This part closes the underside of a lift carriage that runs on the front of a column. Distances are forward from the column's front face, and sideways from its centre.

- Carriage plate above: 54 to 74 mm forward, 270 mm wide. Side cheeks, 8 mm thick, run from its back to 3 mm behind the face, outer faces at ±135.
- On the column: rails with pads, 77 to 109 each side, 36 deep; a rack from 34 to 65 on one side, 40 deep; flat switches, 10 deep, from 44 to 62 on the other side.
- Bellows below: a 2 mm frame 270 wide, reaching 108 forward, held by two M5 × 8 screws at 82 forward, ±129.
- A 50 mm buffer strikes from below, centred 28 forward, with up to 24 kN. A 20 mm block welded above your part backs it.
- The switches' cam, 43 to 63 on their side and 12.5 to 18.5 forward, stands on your part and is welded to it.

Sixty a year.

The part has to reach under everything on the carriage yet pass everything on the column, so it is a flat plate with a cut-out back edge. Laser-cut S235, 6 mm thick and welded to plate and cheeks, does this in one piece.

It is 270 mm wide and ends 108 mm forward, flush with the bellows frame. Between the cheeks its back edge stands 12.5 mm from the column, 2.5 mm clear of the switches. Two notches go to 44 mm: a narrow one for a single rail, and a wide one for the other rail together with the rack. The rack keeps 4 mm in front.

The tongue between the notches lies over the buffer, all but the rear 9.5 mm of its face. Six millimetres alone would not carry 24 kN there; the block behind it does, and the shelf only passes the pressure on. The same 6 mm gives the M5 × 8 screws full thread behind the frame.

The part in build123d (millimetres):

```python
"""Lower shelf.

x runs forward from 3 mm behind the column's front face, y sideways from its centre with the rack on +y, z up from the shelf's underside.
The constants count forward from the column's axis, 100 mm behind that face.
"""

from collections import namedtuple
from build123d import *

DOWN = (Align.CENTER, Align.CENTER, Align.MAX)
FLIP = Rot(180, 0, 0)


def both(size):
    return (-size, size)


def grid(xs, ys):
    return [(x, y) for x in xs for y in ys]


BASE_TOP = 291
RING_H = 80
RING_SEAT = 1
RING_Z = BASE_TOP - RING_SEAT
SLIDE_SWITCH = (30, 18, 10)
SWITCH_GAP = 2.5
TABLE_Z, TABLE_T = RING_Z + RING_H - RING_SEAT, 25
TABLE_TOP = TABLE_Z + TABLE_T
COLUMN_X = 200
FACE = COLUMN_X / 2
CARRIAGE_Z, CARRIAGE_W, CHEEK_X = 1642, 270, 97
Bellows = namedtuple("Bellows", "foot top front collar stack lying open")  # stack: height of the pleats that lie loosely on each other
LOWER_BELLOWS = Bellows(TABLE_TOP, CARRIAGE_Z, 208, 0, 160, 25, 21)
SHELF_SCREWS = grid((182,), both(129))
SHELF_T, SHELF_BACK, SHELF_NOTCH, CHEEK_T = 6, FACE + SLIDE_SWITCH[2] + SWITCH_GAP, 144, 8
SHELF_NOTCHES = [(-114, -76), (31, 114)]


def seats(points, z=0, on=Location(), under=False):
    """Places on a face at height z, each with its z axis out of that face."""
    return [on * Pos(x, y, z) * (FLIP if under else Location()) for x, y in points]


def holes(places, diameter, depth):
    with Locations(*places):
        Cylinder(diameter / 2, depth, align=DOWN, mode=Mode.SUBTRACT)


bellows = LOWER_BELLOWS

notches = [(left, right, SHELF_NOTCH) for left, right in SHELF_NOTCHES] + [(*both(CARRIAGE_W / 2 - CHEEK_T), SHELF_BACK)]
with BuildPart() as plate:
    with BuildSketch():
        Rectangle(bellows.front - CHEEK_X, CARRIAGE_W, align=(Align.MIN, Align.CENTER))
        for left, right, depth in notches:
            with Locations((0, left)):
                Rectangle(depth - CHEEK_X, right - left, align=Align.MIN, mode=Mode.SUBTRACT)
    extrude(amount=SHELF_T)
    holes(seats(SHELF_SCREWS, SHELF_T, Pos(-CHEEK_X, 0)), 5, SHELF_T)

result = plate.part
```
